- Carries one lower V wheel of a rail carriage, out from the carriage's wall to the line of its rail.
- Datum: the wall's outer face. The wall is 16 mm thick, with a 20.2 mm locating hole on the wheel's axis.
- The wheel's bought stud has an M16 thread 16 mm long, and a shoulder that must sit 91 mm from the wall.
- The wheel's middle runs 18 mm beyond that shoulder.
- Load: 4.8 kN across the axis and 2.9 kN along it toward the wall, each time a panel is pressed flat. That happens at every clamp, millions of times in the machine's life.
- The wheel must stay square to the wall.
- 60 a year.

The side load acts 109 mm from the wall and bends the standoff with 4.8 kN x 109 mm = 523 N m. A 40 mm round bar takes that at 83 MPa and gives about 0.08 mm at the wheel, so mild steel is enough for a single push.

A weld at its foot would crack in service. An 8 mm fillet round a 40 mm body has a throat of 5.6 mm and would carry 63 MPa at every press, where a fillet weld is good for about 36 MPa over two million presses. Over five million presses it is good for only about 27 MPa. A thicker body does not cure that: at 55 mm the weld would still carry 35 MPa, and much beyond 55 mm it runs into a screw hole of the travel motor.

So a screw holds the piece, and no weld: an M20 x 50 of class 8.8 on a hardened washer, from inside through the wall's hole into a thread 35 mm deep in the foot. The foot stays free of paint, and the wall's designer is asked to keep the wall bare too, 45 mm across round the hole on both faces. Tightened to 390 N m, while a chain wrench near the wheel's end holds the body, the screw clamps with about 120 kN. The 40 mm foot with its 20 mm hole then starts to lift only at 120 kN x 6.25 mm = 750 N m, against 523 N m at a press, and at 600 N m if a fifth of the clamping is lost. Round that hole the bar carries 89 MPa, which mild steel stands at every press.

The screw also locates the piece in the wall's hole, to a few tenths of a millimetre, and the wheel's eccentric bush takes up the rest. The flat face of the foot sets the part square to the wall. Its rim is deburred but not chamfered, so that it bears on the full 40 mm.

The body is 91 mm long, so its end face is the seat for the stud's shoulder. The M16 hole is 24 mm deep, which leaves 8 mm beyond the stud's thread. The M20 hole is 42 mm deep, which leaves 7 mm beyond its thread for the tap. Past 16 mm of wall and 3 mm of washer, the screw reaches 31 mm into it. I turn the piece in two set-ups: the body with its M16 end first, then the foot with its M20 hole.

CAD program (FreeCAD, mm):

```python
"""Wheel standoff."""

import FreeCAD as App
import Part
from FreeCAD import Vector

BEAM_TUBE = dict(type="box", w=100, h=230, wall=10, r=16)
KEEL_BAR = dict(type="rect", w=20, h=35)
BEAM_TOP = -305
BEAM_BOTTOM = BEAM_TOP - BEAM_TUBE["h"]
KEEL_U = 62
VEE_T = 14
LOWER_VEE = (KEEL_U + KEEL_BAR["w"] + VEE_T / 2, BEAM_BOTTOM - 15)
WALL_U = -20
WHEEL_T = 28
WHEEL_GAP = 4
STANDOFF_D, STUD_HOLE, FOOT_HOLE = 40, 24, 42
STANDOFF_L = LOWER_VEE[0] - WHEEL_T / 2 - WHEEL_GAP - WALL_U

part = Part.makeCylinder(STANDOFF_D / 2, STANDOFF_L)
# M20, 35 of it threaded, for the screw through the wall
part = part.cut(Part.makeCylinder(10, FOOT_HOLE))
part = part.cut(Part.makeCylinder(8, STUD_HOLE, Vector(0, 0, STANDOFF_L - STUD_HOLE)))

result = part
Part.show(result)
```
